This is the rotating top of a spraying drone's motor: it joins the magnet ring, the shaft and the propeller. With the propeller's seat as datum, four M3 screws hold the propeller at ±10 by ±22 mm; the magnet ring, 107 mm outside and 104 mm inside, begins 8 mm below; the 10 mm shaft has a 14 mm head resting on the seat, and the upper bearing's inner ring, 15 mm across, lies 10 mm below. Fixed windings reach up to 7.5 mm below the seat between radii of 31 and 47 mm. It turns at up to 3,300 rpm, passes 7 N m and 132 N of lift, and meets rain and chemical mist from above. We need 90,000 a year.

Lift pulls the bell up against the shaft's head, and torque comes in at the rim and leaves by four screws: 7 N m / (4 x 24.2 mm) = 72 N each. These are small loads, so the real tasks are running true and keeping water out.

I die-cast it in A380 as a closed disc 2 mm thick. Six ribs 3 mm deep stiffen it and still clear the windings by 2.5 mm. Bosses under the screws give the M3 threads 5.5 mm of metal.

The hub reaches down 10 mm to the bearing's inner ring, and gives the shaft its press length in a 9.97 mm bore. A spigot of 103.96 mm, 2 mm high, centres the magnet ring for gluing. The casting has 0.5 mm of stock there, and bore, hub face and spigot are turned in one chucking, so that the magnets run true to the shaft.

The model, in CadQuery:

```python
"""Motor bell. z runs up the shaft, and the propeller's seat is at z = 73."""

import cadquery as cq


def four(x, y):
    return [(x, y), (-x, y), (-x, -y), (x, -y)]


CAST_DRAFT = 3
BELL_D = 107
BELL_TOP = 73
BEARING_BORE = 10
YOKE_BORE, YOKE_TOP, BELL_WALL, BELL_SPIGOT, BELL_HUB = 104, 65, 2, 2, 14
HUB_SCREWS = four(10, 22)

r, under = BELL_D / 2, BELL_TOP - BELL_WALL
spigot, foot = YOKE_BORE / 2 - 0.02, YOKE_TOP - BELL_SPIGOT

bell = (
    cq.Workplane("XZ")
    .polyline([
        (0, foot), (BELL_HUB / 2, foot), (BELL_HUB / 2 + 1.2, under), (r - 4.2, under), (r - 3.6, foot),
        (spigot, foot), (spigot, YOKE_TOP), (r, YOKE_TOP), (r - 0.25, BELL_TOP), (0, BELL_TOP),
    ])
    .close()
    .revolve(360, (0, 0, 0), (0, 1, 0))
)
bell = bell.edges("%CIRCLE").filter(lambda e: abs(e.Center().z - under) < 0.01).fillet(1)
bell = bell.faces(">Z").edges().fillet(1.5)

ribs = (
    cq.Workplane("XY", origin=(0, 0, under))
    .polarArray(28.5, 30, 360, 6)
    .rect(44, 2.2)
    .extrude(-3, taper=CAST_DRAFT)
)
bosses = (
    cq.Workplane("XY", origin=(0, 0, under))
    .pushPoints(HUB_SCREWS)
    .circle(7 / 2)
    .extrude(-3.5, taper=CAST_DRAFT)
)

result = (
    bell.union(ribs)
    .union(bosses)
    .faces(">Z")
    .workplane(origin=(0, 0, BELL_TOP))
    .pushPoints(HUB_SCREWS)
    .hole(3)
    .faces(">Z")
    .workplane(origin=(0, 0, BELL_TOP))
    .hole(BEARING_BORE - 0.03)
)
```
